This little shaft takes a belt pulley's torque into a strain wave reducer in a robot's wrist. It turns at up to 5,330 rpm and carries 0.37 Nm at peak; the belt pulls sideways with 70 N.

Measured from the reducer's output end, it meets these neighbours. A ball bearing, 8 × 16 × 5, lies at 0 to 5. The wave generator, with an 8 mm bore and a 2 × 2 × 10 parallel key, fills 8 to 26.5. A second bearing like the first lies at 26.5 to 31.5. A seal for an 8 mm shaft follows, with its lip near 33. The pulley starts at 36. It has an 8 mm bore with a flat 3 mm off the axis, is 5.5 mm deep to its floor, and is drawn on by an M3 end screw.

The first bearing must locate everything lengthwise. Grease inside, dry belt outside. 200 a year.

Every neighbour has an 8 mm bore, so the shaft is 8 mm along its length, with one 10 mm collar from 5 to 8 mm. The collar sits between the first bearing and the wave generator and locates both. Total length is 41.5 mm, so the end meets the pulley's floor.

Strength is no problem. The belt acts about 11 mm from the second bearing's middle: 70 × 11 / 50 mm³ = 15 MPa. C45 is chosen because it can be hardened where the seal runs, from 31.5 to 34.8 mm. The shaft is turned, and both journals are ground for a light press in the bearings. Once hardened, the seal's track is plunge-ground too: a turned finish is a fine thread, which would pump grease past the lip to the belt.

A grinding wheel leaves a radius where the first journal meets the collar, and the bearing's own corner clears only 0.2 mm: a larger radius would hold the ring off the collar. So a groove 0.5 mm wide, and 0.1 deep below the ground size, is turned in that corner before grinding, and the ring seats on the collar.

The keyway is 10 mm long and 1.2 deep, within the generator's hub. The pulley's flat starts at 35.7 mm, beyond the seal's track, so the lip doesn't run on an edge. An M3 thread in the end takes the pulley's screw.

The part in CadQuery (millimetres):

```python
"""Input shaft."""

import cadquery as cq

LEAD_IN = 0.5
PITCH = 0.5
TAP_DRILL = 2.5
RUN_OUT = 2  # pitches of drilled hole under a blind thread
POINT = 0.182  # length of a 140 degree drill point, in diameters

SMALL_SHAFT_LENGTH = 14  # the motor that drives the belt: its shaft and this one end level, so the pulleys line up
FLAT = 3  # axis to the flat of an 8 shaft
SW_LENGTH = 27.5
SMALL_BEARING = (8, 16, 5)
PULLEY_GRIP = 5.5
INPUT_LENGTH = SW_LENGTH + SMALL_SHAFT_LENGTH
INPUT_COLLAR_D = 10
INPUT_COLLAR = (SMALL_BEARING[2], 8)
INPUT_GROOVE = (0.5, 0.1)  # width, and depth below the ground journal: the wheel runs out here, and the bearing seats on the collar
INPUT_KEY = (2, 11.5, 21.5)  # width, and its ends along the shaft
INPUT_KEY_FLOOR = 2.8
INPUT_THREAD = (3, 6.5)  # diameter and depth

C = LEAD_IN
INPUT_D = SMALL_BEARING[0]  # ground js5: 4 um tight in the bearings' thin inner rings
INPUT_OUTSIDE = [
    (INPUT_D / 2 - C, 0),
    (INPUT_D / 2, C),
    (INPUT_D / 2, INPUT_COLLAR[0] - INPUT_GROOVE[0]),
    (INPUT_D / 2 - INPUT_GROOVE[1], INPUT_COLLAR[0] - INPUT_GROOVE[0]),
    (INPUT_D / 2 - INPUT_GROOVE[1], INPUT_COLLAR[0]),
    (INPUT_COLLAR_D / 2, INPUT_COLLAR[0]),
    (INPUT_COLLAR_D / 2, INPUT_COLLAR[1]),
    (INPUT_D / 2, INPUT_COLLAR[1]),
    (INPUT_D / 2, INPUT_LENGTH - C),
    (INPUT_D / 2 - C, INPUT_LENGTH),
]
INPUT_FLAT_FROM = INPUT_LENGTH - PULLEY_GRIP - 0.3

shaft = (
    cq.Workplane("XZ")
    .polyline([(0, 0), *INPUT_OUTSIDE, (0, INPUT_LENGTH)])
    .close()
    .revolve(360, (0, 0), (0, 1))
)

flat = cq.Workplane("XY", origin=(FLAT, 0, INPUT_FLAT_FROM)).box(
    3, 12, INPUT_LENGTH - INPUT_FLAT_FROM, centered=(False, True, False)
)

key_width, key_start, key_end = INPUT_KEY
keyway = (
    cq.Workplane("YZ", origin=(INPUT_KEY_FLOOR, 0, (key_start + key_end) / 2))
    .slot2D(key_end - key_start, key_width, 90)
    .extrude(6 - INPUT_KEY_FLOOR)
)

d, depth = INPUT_THREAD
drilled = depth + RUN_OUT * PITCH
thread = (
    cq.Workplane("XZ", origin=(0, 0, INPUT_LENGTH))
    .polyline([
        (0, 0),
        (d / 2, 0),
        (d / 2, -depth),
        (TAP_DRILL / 2, -depth),
        (TAP_DRILL / 2, -drilled),
        (0, -drilled - POINT * TAP_DRILL),
    ])
    .close()
    .revolve(360, (0, 0), (0, 1))
)

result = shaft.cut(flat).cut(keyway).cut(thread)
```
